This lining covers the gripping face at the square end of a wooden jeweller's clamp. It lies on a flat step, 15 mm long from a 0.8 mm high shoulder to the jaw's tip, 29 mm wide at the shoulder and 25 mm at the tip, with sides that follow a 350 mm arc and 1 mm tip corners. It may overhang the tip by up to 1 mm. It presses on polished gold or silver with up to 300 N and must not mark it, nor let the wood's shoulder touch it. At other times a bare beech wedge with 5° faces is pushed against it, with up to 380 N across; friction on beech must stay well above 0.09, so that the wedge locks, and below 0.45, so that it goes in by hand. We need 40,000 a year.

Leather is soft enough for polished metal, and its friction on bare wood is about 0.4, inside the band asked for, though near its top, so the chosen hide has to be tested.

The pad is 2 mm thick. Even when squeezed by 0.5 mm it stands 0.7 mm above the shoulder, so the wood stays off the work. It is 15.6 mm long and overhangs the tip by 0.6 mm.

Its outline follows the jaw's, so it hardly sticks out at the sides. A steel-rule die clicks it from split hide of one thickness. That asks for a flat piece without sharp corners, so the two inner ones have a 0.5 mm radius. There are no holes: glue holds it, and no metal fastener can reach the work.

The part in OpenSCAD (millimetres):

```openscad
// Flat pad. The jaw is half of a turned barrel, with a groove round its middle for a steel strap.

$fn = 96;

ARM = 75;                 // pivot to either tip
WAIST_R = 16.8;
END_R = 12.5;             // before the ends are rounded
SIDE_BOW = 350;           // radius of the barrel's outline
EDGE_ROUND = 1;
STEP_L = 15;
PAD_T = 2;
PAD_PROUD = 0.6;          // past the jaw's tip
PAD_CORNER = 0.5;
STRAP_W = 11;
BITE = 0.1;               // the strap is wider than its groove by this much
GROOVE_W = STRAP_W - BITE;
PAD_L = STEP_L + PAD_PROUD;

shoulder = PAD_L - ARM + GROOVE_W / 2;

// centre of the bowed side that runs from the tip to the shoulder at +x
chord = [WAIST_R - END_R, shoulder - PAD_L];
bow_h = sqrt(pow(SIDE_BOW, 2) - pow(norm(chord) / 2, 2));
bow_centre = [END_R, PAD_L] + chord / 2
    + bow_h * [chord[1], -chord[0]] / norm(chord);

module round_corners(r) {
    offset(r = r) offset(delta = -r) children();
}

// the barrel's outline from its tip to the groove
module barrel() {
    intersection() {
        translate([-2 * WAIST_R, shoulder])
            square([4 * WAIST_R, PAD_L - shoulder]);
        for_sides();
    }
}

module for_sides() {
    intersection() {
        translate(bow_centre) circle(r = SIDE_BOW, $fn = 2000);
        mirror([1, 0]) translate(bow_centre) circle(r = SIDE_BOW, $fn = 2000);
    }
}

// the rounded tip, cut off at the step
module leather() {
    linear_extrude(PAD_T)
        round_corners(PAD_CORNER)
            intersection() {
                round_corners(EDGE_ROUND) barrel();
                translate([-WAIST_R, 0]) square([2 * WAIST_R, PAD_L]);
            }
}

leather();
```
